A robot sets finished tubes down on this piece, over pegs that stand on it. Positions are from one corner, x along the long side.

- **Frame below:** 300 × 264 mm outside. Beams 40 mm wide lie along both long edges, and a cross beam from x = 260 to 300. M5 slot nuts sit on the beams' centre lines.
- **Tubes:** at least 18, each 31 mm across and 14 g.
- **Pegs:** each has a locating pin 6.8 mm across and 2 mm long, and is held by a 3.5 × 16 mm tapping screw from below, with a 6.7 mm head.
- **Gripper:** its open fingers measure 66 mm over their outer faces and are 14 mm wide. They close within 8° of x, round a tube's 30 mm top.
- Indoors, wiped clean. 600 a year.

The fingers set the spacing. An open finger reaches 33 mm from its tube's centre, and the next tube's top begins 15 mm before its own. A pitch of 50 mm along x leaves 2 mm when the fingers close along x, and 1.5 mm when they are 8° off it. Across the rows 47 mm is ample. Five by four gives 20 places.

The peg screws' heads hang below the plate, so the whole grid must miss the beams. Rows at y = 60 to 201 do, and the last column at x = 253 leaves 3.7 mm to the cross beam.

Each place has a 7 mm pocket, 2 mm deep, that locates the peg's pin, and a 3.8 mm hole for its screw. At 10 mm thick, the plate leaves half of the screw's length to bite in the peg.

Six countersunk M5 screws hold the tray down and lie flush, so it wipes clean. Acetal plate takes cleaning well. A laser cuts the outline without a tool, and the stepped holes are milled.

The model, in CadQuery:

```python
"""Tray. The corner that positions are measured from is at x = -457, y = -498 here; z = 0 is the underside."""

import cadquery as cq

CLEAR = {2: 2.4, 2.5: 2.9, 3: 3.4, 4: 4.5, 5: 5.5, 6: 6.6, 8: 9}
TRAY = (-457, -157, -498, -234)
TRAY_THICK = 10
PROFILE = 40
PEG_FIRST, PEG_PITCH, PEG_GRID = (-404, -297), (50, 47), (5, 4)
PEG_PIN = 7
PEG_PIN_LENGTH = 2
PEG_HOLE = 3.8

TRAY_PEGS = [(PEG_FIRST[0] + i * PEG_PITCH[0], PEG_FIRST[1] - j * PEG_PITCH[1]) for j in range(PEG_GRID[1]) for i in range(PEG_GRID[0])]
TRAY_BEAMS = (TRAY[2] + PROFILE / 2, TRAY[3] - PROFILE / 2)
TRAY_POINTS = [(x, y) for y in TRAY_BEAMS for x in (TRAY[0] + 70, TRAY[1] - 70)] + [(TRAY[1] - PROFILE / 2, y) for y in (TRAY[2] + 52, TRAY[3] - 52)]

result = (
    cq.Workplane("XY", origin=(TRAY[0], TRAY[2], 0))
    .box(TRAY[1] - TRAY[0], TRAY[3] - TRAY[2], TRAY_THICK, centered=False)
    .edges("|Z")
    .fillet(6)
    .faces(">Z")
    .workplane(origin=(0, 0, TRAY_THICK))
    .pushPoints(TRAY_PEGS)
    .cboreHole(PEG_HOLE, PEG_PIN, PEG_PIN_LENGTH)
    .faces(">Z")
    .workplane(origin=(0, 0, TRAY_THICK))
    .pushPoints(TRAY_POINTS)
    .cskHole(CLEAR[5], 2 * 1.12 * 5, 90)
)
```
